A 12.3 kg drone battery slides into its bay from the front and must be held sideways and downward without tools. Two identical parts, one on each side, do this. Measure from the battery's centreline and the bay floor.

- The battery stands on a T-shaped foot, 330 mm long: 52 mm wide and 4 mm thick at the floor, with a 36 mm neck above.
- The battery's belly is 10.5 mm above the floor.
- M4 × 10 screws come up through the 2 mm floor, 31.5 mm from the centreline, at the middle and 140 mm to each side of it.
- The foot must find its way in when offered up to 4 mm off line.
- It slides many times, with grit about and no grease.
- Worst load: 3 g sideways or upward, 360 N, at the battery's middle, 103 mm above the floor.
- 120 pieces a year.

Acetal slides dry against the battery's foot and does not corrode, so the guide is a plain strip of it, 330 × 18 × 10 mm. It stays 0.5 mm under the battery's belly.

A rebate 8 mm wide and 4.5 mm high takes the edge of the foot with 0.5 mm of play above and beside it. The 5.5 mm lip over it holds the battery down. Upward, 360 N spread over two lips 330 mm long is a light load. Sideways is worse: the battery tips over one edge of its 52 mm foot, and the other edge lifts a single lip with 360 × 103 / 52 = 710 N. That bends the lip at 710 × 8 / (330 × 5.5² / 6) = 3.4 MPa, where acetal yields at about 65 MPa. The guide pries on its outer edge, 5 mm beyond the screws and 10.5 mm beyond the foot, and so pulls each of the three screws with 710 × 10.5 / 5 / 3 = 500 N, some 10 MPa of shear in 8 mm of thread. Lip and threads both hold.

At each end the lip and the rebate open by 5 mm over the last 16 mm, which catches a foot offered off line. Because both ends flare alike, the same piece turned round serves the other side.

The three screw holes lie 13 mm from the lip's edge, in the full 10 mm thickness, where the M4 threads find the most material. The shape is all steps and outlines from one face, so a router cuts it from plate.

CAD program (build123d, mm):

```python
"""Battery guide."""

from functools import cache
from build123d import *

BATTERY = (108, 330, 196)
FOOT_NECK, FOOT_W, FOOT_T, SLIDE_PLAY = 36, 52, 4, 0.5  # its T-shaped foot slides under the lips of two guides
SLIDE_W, SLIDE_H, SLIDE_LEAD, SLIDE_SCREWS = 18, 10, (16, 5), (-140, 0, 140)
SLIDE_LIP = (FOOT_W - FOOT_NECK) / 2


def holes(points, d):
    with Locations(*points):
        Circle(d / 2, mode=Mode.SUBTRACT)


def outline(points):
    """A closed outline; a third number at a corner is its radius."""
    with BuildSketch(mode=Mode.PRIVATE) as shape:
        with BuildLine():
            Polyline([p[:2] for p in points], close=True)
        make_face()
        for p in points:
            if len(p) > 2:
                fillet(shape.vertices().sort_by_distance((*p[:2], 0))[0], p[2])
    face = shape.face()
    return face if face.normal_at().Z > 0 else -face


@cache
def make_battery_guide():  # lies on its back, x from its lip
    half, (run, lead) = BATTERY[1] / 2, SLIDE_LEAD
    with BuildPart() as guide:
        with BuildSketch():
            add(outline([(0, run - half), (lead, -half), (SLIDE_W, -half), (SLIDE_W, half), (lead, half), (0, half - run)]))
            holes([((SLIDE_LIP + SLIDE_W) / 2, y) for y in SLIDE_SCREWS], 4)
        extrude(amount=SLIDE_H)
        with BuildSketch(Plane.XY.offset(SLIDE_H)):
            add(guide_rebate())
        extrude(amount=-FOOT_T - SLIDE_PLAY, mode=Mode.SUBTRACT)
    return guide.part


def guide_rebate():
    """Room for the battery's foot; it flares at both ends, and runs out past them."""
    half, (run, lead) = BATTERY[1] / 2, SLIDE_LEAD
    side = [(SLIDE_LIP, half - run, 20), (SLIDE_LIP + lead * 1.5, half + run / 2, 4), (-SLIDE_LIP / 2, half + run / 2, 4)]
    return outline(side + [(x, -y, r) for x, y, r in side[::-1]])


result = make_battery_guide()
```
